- Carries a toy aircraft's propeller. Datum: the lower face of the lower bearing; heights are upward.
- Two ball bearings, with bores of 2.992 to 3 mm, at 0 to 3 and 22 to 25.
- Below them a plastic gear wheel, its hub from -8 to 0, with a 3.06 bore. The hub's top millimetre is thin and must not be stretched.
- Propeller hub from 31 up, with a 3.04 bore that ends on a shoulder at 39. An M1.6 x 4 cross screw at 36 holds it.
- Torque 27 mN m, lift 1.75 N, 5,000 rpm, outdoors.
- With the propeller off, shaft and wheel should pull out downward by hand.
- 120,000 pieces a year.

Pulling out by hand rules out a press fit in the bearings. The journal is ground to 2.99 mm, which slides through bores of 2.992 and up.

The shaft is 47 mm long, from -8 to the propeller's shoulder at 39. Its lowest 6 mm stay at 3.1 mm with a fine straight knurl, 0.04 tight in the wheel, which carries the torque. The knurl stops 2 mm short of the hub's top, so it never reaches the thin part. The shaft is pushed into the wheel from below, journal first.

A cross hole tapped M1.6 lies 44 mm from the lower end. The full section sees only 16 x 27 / (π x 3³) = 5 MPa in torsion, and several times that at the hole is still little for steel. Both ends have 0.3 mm chamfers.

Stainless steel 304 doesn't rust outdoors. With no head or collar, the blank is cropped and pointed from wire on a header, then knurled, drilled and ground centreless.

CAD program (build123d, mm):

```python
"""Rotor shaft. z = 0 is its lower end, 8 below the lower face of the lower bearing.
PROP_Z and WHEEL_Z are heights over the ground that the aircraft stands on, which lies 32 below that face."""

from build123d import *

LEAD_IN = 0.3
PROP_Z = 63
PROP_BORE_H = 8
PROP_SCREW_Z = 5
WHEEL_Z = 27
WHEEL_HUB_BELOW = 3
SHAFT_D, SHAFT_THREAD = 3, 1.6
JOURNAL_D = SHAFT_D - 0.01  # ground; it slides by hand through the bearings, whose bores are 2.992 to 3
KNURL_D, KNURL_L = 3.1, 6  # the wheel's seat is left at the size of the wire, 0.04 tight; its fine straight knurl stops short of the wheel's nose
SHAFT_Z = WHEEL_Z - WHEEL_HUB_BELOW
SHAFT_LENGTH = PROP_Z + PROP_BORE_H - SHAFT_Z
SHAFT_HOLE_Z = PROP_Z + PROP_SCREW_Z - SHAFT_Z


def turned(points):
    """A half section (r, z) revolved about z."""
    with BuildPart() as ring:
        with BuildSketch(Plane.XZ):
            Polygon(*points, align=None)
        revolve(axis=Axis.Z)
    return ring.part


with BuildPart() as shaft:
    add(turned([(0, 0), (KNURL_D / 2, 0), (KNURL_D / 2, KNURL_L), (JOURNAL_D / 2, KNURL_L + LEAD_IN), (JOURNAL_D / 2, SHAFT_LENGTH), (0, SHAFT_LENGTH)]))
    ends = shaft.edges().filter_by(GeomType.CIRCLE).sort_by(Axis.Z)
    chamfer([ends[0], ends[-1]], LEAD_IN)
    with Locations((0, 0, SHAFT_HOLE_Z)):
        Cylinder(SHAFT_THREAD / 2, 2 * SHAFT_D, rotation=(90, 0, 0), mode=Mode.SUBTRACT)  # M1.6

result = shaft.part
```
